The rotating top of a drone motor joins the magnet ring to the shaft and carries the propeller. Heights are above the motor's mounting face.
- Magnet ring, bonded on: 37.5 mm outside, 35.3 mm bore, top face at 18; the magnets end at 15.5.
- Air gap between magnets and stator: only 0.25 mm, so the ring must run true to the shaft.
- Shaft: ground to 5.53 mm for a pressed joint, with a 6.8 mm shoulder at 18.6.
- Propeller hub: 13.5 mm across, foot at 25, clamped down by a nut on the shaft.
- Standing still inside: stator 31 mm across up to 16, windings 29 mm across up to 17.4, bearing housing 14 mm across up to 17.5.
- The windings need cooling air.
- Peak: 27 N of thrust, 0.38 N m, 22,000 rpm.
- 600 a year.

With a 0.25 mm air gap, concentricity decides how this is made. I turn the spigot for the ring and the hole for the shaft in one chucking, so that they share one axis.

The spigot is 35.26 mm across, which leaves 0.04 mm for adhesive in the ring's bore, and 2.4 mm long, stopping just above the magnets. Inside, it is bored to 33 mm, 1 mm clear of the stator all round. The floor is at 18.6, level with the shaft's shoulder and 1.2 mm above the windings. The 5.5 mm hole gives 0.03 mm of press. A 13 mm boss rises to 25 for the propeller, and the nut squeezes hub and bell against the shoulder.

Nine windows are milled for air, leaving spokes 2.2 mm wide. The top slopes, so they are about 4.3 mm deep near the hub and 2 mm near the rim. Peak torque puts only 0.38 / 0.0085 / 9 = 5 N on each.

7075-T6 keeps it light and strong. It is balanced with its ring and shaft fitted.

The model, in CadQuery:

```python
"""Bell."""

import math
import cadquery as cq

BELL_D = 37.5
RING_BORE = 35.3
RING_TOP = 18
RING_BOND = 0.04
SPIGOT_Z, BELL_ROOM, BELL_FLOOR, BELL_RIM, BELL_CROWN, BOSS_D = 15.6, 33, 18.6, 20, 23.5, 13
SPOKES, SPOKE_W, VENT_IN, VENT_OUT = 9, 2.2, 8.5, 15.8
HUB_Z = 25
SHAFT_SEAT = 5.5

SPIGOT_R = (RING_BORE - RING_BOND) / 2
BELL_UNDER = [(SPIGOT_R - 0.3, SPIGOT_Z), (SPIGOT_R, SPIGOT_Z + 0.4), (SPIGOT_R, RING_TOP),
              (BELL_D / 2 - 0.4, RING_TOP), (BELL_D / 2, RING_TOP + 0.4)]
BELL_OVER = [(BELL_D / 2, BELL_RIM - 0.8), (BELL_D / 2 - 0.8, BELL_RIM), (BOSS_D / 2, BELL_CROWN),
             (BOSS_D / 2, HUB_Z - 0.3), (BOSS_D / 2 - 0.3, HUB_Z)]
BELL_INSIDE = [(SHAFT_SEAT / 2, HUB_Z), (SHAFT_SEAT / 2, BELL_FLOOR), (BELL_ROOM / 2, BELL_FLOOR), (BELL_ROOM / 2, SPIGOT_Z)]


def bell_vent():
    """One window between two spokes, centred on x."""
    half = math.pi / SPOKES
    edge = lambda x: x * math.tan(half) - SPOKE_W / 2 / math.cos(half)
    return (
        cq.Workplane("XY", origin=(0, 0, BELL_FLOOR))
        .polyline([(VENT_IN, -edge(VENT_IN)), (VENT_OUT, -edge(VENT_OUT)),
                   (VENT_OUT, edge(VENT_OUT)), (VENT_IN, edge(VENT_IN))])
        .close()
        .extrude(HUB_Z - BELL_FLOOR)
        .edges("|Z")
        .fillet(1.8)
    )


vent = bell_vent().val()
vents = (
    cq.Workplane("XY")
    .polarArray(0, 0, 360, SPOKES)
    .eachpoint(lambda loc: vent.moved(loc))
)

bell = (
    cq.Workplane("XZ")
    .polyline(BELL_UNDER + BELL_OVER + BELL_INSIDE)
    .close()
    .revolve(360, (0, 0, 0), (0, 1, 0))
    .cut(vents)
)

result = bell
```
